Two cranks, one at each end of a shaft, swing a toy's legs. One design must serve both ends: 200,000 a year. Measure from the middle of the shaft outward, in mm.

- Shaft: steel, 4 thick, knurled where this part grips it, ending at 21. Its last 5.4 has a flat 1.3 from the axis, on the side away from the throw.
- Housing wall: 12.5 to 14.1, with a 9.2 bore that this part runs in.
- Link: at 22.95 to 25.95, with a slot 5.2 wide, funnelled by 0.7 at its mouth. It needs a stroke of 2.5 each way. On one side the link is pushed on blind.
- Inside, at 12.1: on the left a gear, pressed on by 12 N, with six sloping recesses between radii 2.98 and 4.22, 2.18 wide and 0.64 deep, which must click over at about 70 mN m. On the right a spring, 5.8 across, to be centred.
- A forced leg puts 100 N on the link. 70 rpm, greased.

Bearing, clutch face and crank pin in one piece want a plastic that slides well and is tough: acetal, injection moulded.

The hub is 9 mm across and runs in the housing's bore. Outside the wall it steps up to an 11 mm disc, whose shoulder keeps it there. The shaft's bore is slightly tight and ends in a floor at 21 mm, and its flat fixes the angle, so each crank is pressed home without a gauge.

The pin is 5 mm thick, 2.5 mm off the axis. With 100 N at 1.7 mm from the disc it bends at 170/12.3 = 14 MPa. A cone 2.6 mm long on its end finds the slot when the link comes on blind.

Six teeth on the inner face have flanks at about 50° to the axis, which cam the gear away against its spring. On the other crank the same teeth stand round the spring's end and centre it, so no second part is needed.

CAD program (CadQuery, mm):

```python
"""Crank. It is keyed on the shaft's flat and pressed on its knurl, down to the floor of its bore. The teeth of the left crank take the gear; those of the right one centre the spring."""

import cadquery as cq

THROW = 2.5
ROCKER_X = 29.15
ROCKER_T = 3
LINK_T = 3
RUN = 0.2
LINK_X = ROCKER_X - ROCKER_T - RUN - LINK_T
CRANK_PIN, CRANK_D, CRANK_HUB, SHAFT_D, CRANK_SHAFT = 5, 11, 9, 4, 42
CRANK_NOSE, YOKE_FUNNEL = (2.6, 0.4), (0.7, 0.5)  # the pin's cone (length, radius of its tip) and the slot's funnel (width, depth) find each other over the link's whole travel as the body is closed
SHAFT_KEY = (1.3, 5.4)  # a flat at each end of the crank shaft, on opposite sides, sets the cranks half a turn apart: from the axis, length
CRANK_WHEEL = (9.3, 12.1)
DOG_RING, DOG_TOOTH, DOG_TEETH = (3.1, 4.1), (2.1, 0.7, 0.6), 6  # the clutch's teeth on the crank's hub: radii; foot, top, height
CASE_X, CASE_WALL = 12.5, 1.6


def turned(outline, x=0):
    """The outline (radius, height) turned about the upright axis at x."""
    return cq.Workplane("XZ", origin=(x, 0, 0)).polyline(outline).close().revolve(360, (0, 0, 0), (0, 1, 0))


def dog_tooth():
    """A tooth of the clutch. Its flanks lean 50 degrees, and cam the gear away against the spring."""
    (foot, top, high), (inner, outer) = DOG_TOOTH, DOG_RING
    return (
        cq.Workplane("YZ", origin=(inner, 0, CRANK_WHEEL[1]))
        .polyline([(-foot / 2, 0), (-top / 2, -high), (top / 2, -high), (foot / 2, 0)])
        .close()
        .extrude(outer - inner)
    )


def shaft_flat(more=0.0):
    """What the flat takes off the crank shaft's +z end, on the side away from the crank's pin."""
    return cq.Workplane("XY", origin=(-SHAFT_D, -SHAFT_D, CRANK_SHAFT / 2 - SHAFT_KEY[1] + 4 * more)).box(
        SHAFT_D - SHAFT_KEY[0] - more, 2 * SHAFT_D, SHAFT_KEY[1] - 4 * more + 1, centered=False
    )


hub, shoulder, face, neck = CRANK_WHEEL[1], CASE_X + CASE_WALL + RUN, LINK_X - RUN, LINK_X + LINK_T - YOKE_FUNNEL[1]
grip, floor, pin = SHAFT_D / 2 - 0.03, CRANK_SHAFT / 2, CRANK_PIN / 2

body = turned([
    (0, hub),
    (CRANK_HUB / 2 - 0.2, hub),
    (CRANK_HUB / 2 - 0.02, hub + 0.3),
    (CRANK_HUB / 2, shoulder),
    (CRANK_D / 2, shoulder),
    (CRANK_D / 2 - 0.03, shoulder + 1.5),
    (CRANK_D / 2 - 0.8, shoulder + 2.5),
    (CRANK_D / 2 - 0.9, face),
    (0, face),
])
crank_pin = turned([
    (0, shoulder + 1),
    (pin + 0.4, shoulder + 1),
    (pin + 0.3, face),
    (pin + 0.02, face + 0.3),
    (pin - 0.01, neck),
    (CRANK_NOSE[1], neck + CRANK_NOSE[0]),
    (0, neck + CRANK_NOSE[0]),
], THROW)
bore = turned([(0, hub), (grip + 0.2, hub), (grip, hub + 0.4), (grip, floor), (0, floor)]).cut(shaft_flat(0.03))

crank = body.union(crank_pin).cut(bore)
for i in range(DOG_TEETH):
    crank = crank.union(dog_tooth().rotate((0, 0, 0), (0, 0, 1), i * 360 / DOG_TEETH))

result = crank
```
